In a sputter coater, each of three shutter blades is swung by a motor under the chamber, and this upright shaft joins the two through a rotary vacuum seal. Heights count from the underside of the chamber's floor, which is 16 mm thick with a Ø12 hole: the blade, 1.5 mm thick with a 10.2 x 8.1 mm opening, lies at +271 mm; the seal's hollow shaft, Ø10 inside with two O-rings, spans -4 to -48 mm and is entered from above; a coupling of Ø10 grips from -49 to -60 mm. The blade weighs about 60 g with its centre 90 mm off the axis and must stay level 4.5 mm under the gun, the motor gives 0.42 N m, the upper part stands in vacuum beside a hot stage, and 120 shafts are needed a year.

What counts here is a smooth fit in the seal and a blade that stays level. The shaft is 304 stainless, Ø10 and 332.3 mm long, ground and turned at its ends. The blade's 0.06 kg x 9.81 x 90 = 53 N mm tilt it by 53 x 275 / (193,000 x 491) = 0.00015, which lowers the blade's far edge, 147 mm out, by 0.02 mm.

Only the lower end passes the O-rings, so it is plain and has a 1 mm long chamfer that can't cut them. Everything else sits above. A groove of Ø9.6 at -4 mm takes a circlip, which rests on the seal's hollow shaft and sets the blade's height.

At the top, two flats 8 mm apart turn the blade. They are 1.3 mm high, 0.2 less than the blade is thick, so a washer under the screw clamps the blade and not the shaft's end. An M4 thread 10 mm deep takes that screw, which must have a 1 mm bore right through it: a plain one would trap air in the blind hole, and this would seep into the vacuum for hours.

CAD program (CadQuery, mm):

```python
"""Shutter shaft."""

import cadquery as cq

PITCH = {3: 0.5, 4: 0.7, 5: 0.8, 6: 1, 8: 1.25, 10: 1.5, 12: 1.75}
CORE = {3: 2.5, 4: 3.3, 5: 4.2, 6: 5, 8: 6.8, 10: 8.5, 12: 10.2}
FRAME_H = 920
FRAME_Z = 90
FRAME_TOP = FRAME_Z + FRAME_H
DECK_T = 6
SKIN_T = 1
DECK_Z = FRAME_TOP + DECK_T + SKIN_T
SHAFT_D, SHAFT_END, SHAFT_FLATS, SHAFT_KEY_H = 10, -60, 8, 1.3
CLIP_GROOVE = 9.6
CLIP_GROOVE_W = 1.1
CLIP_GROOVE_Z = -4
SHUTTER_Z = 1288


def turned(*points):
    """Revolves (diameter, z) points about z."""
    profile = cq.Workplane("XZ").polyline([(d / 2, z) for d, z in points]).close()
    return profile.revolve(360, (0, 0, 0), (0, 1, 0))


def tapped(body, d, depth):
    """A blind thread down from the top face; the drill runs on 1.5 pitches."""
    face = body.faces(">Z").workplane(origin=(0, 0, 0))
    return face.cboreHole(CORE[d], d, depth, depth + 1.5 * PITCH[d])


def flats(across, z0, z1):
    """Two flats on a shaft, looking along y."""
    return (
        cq.Workplane("XY", origin=(0, 0, z0))
        .pushPoints([(0, -across), (0, across)])
        .rect(2 * across, across)
        .extrude(z1 - z0)
    )


top = SHUTTER_Z - DECK_Z

tip = top + SHAFT_KEY_H
shaft = turned(
    (0, SHAFT_END),
    (SHAFT_D - 1, SHAFT_END),
    (SHAFT_D, SHAFT_END + 1),
    (SHAFT_D, CLIP_GROOVE_Z),
    (CLIP_GROOVE, CLIP_GROOVE_Z),
    (CLIP_GROOVE, CLIP_GROOVE_Z + CLIP_GROOVE_W),
    (SHAFT_D, CLIP_GROOVE_Z + CLIP_GROOVE_W),
    (SHAFT_D, tip - 0.7),
    (SHAFT_D - 0.6, tip),
    (0, tip),
)
shaft = shaft.cut(flats(SHAFT_FLATS, top, tip))
shaft = tapped(shaft, 4, 10)

result = shaft
```
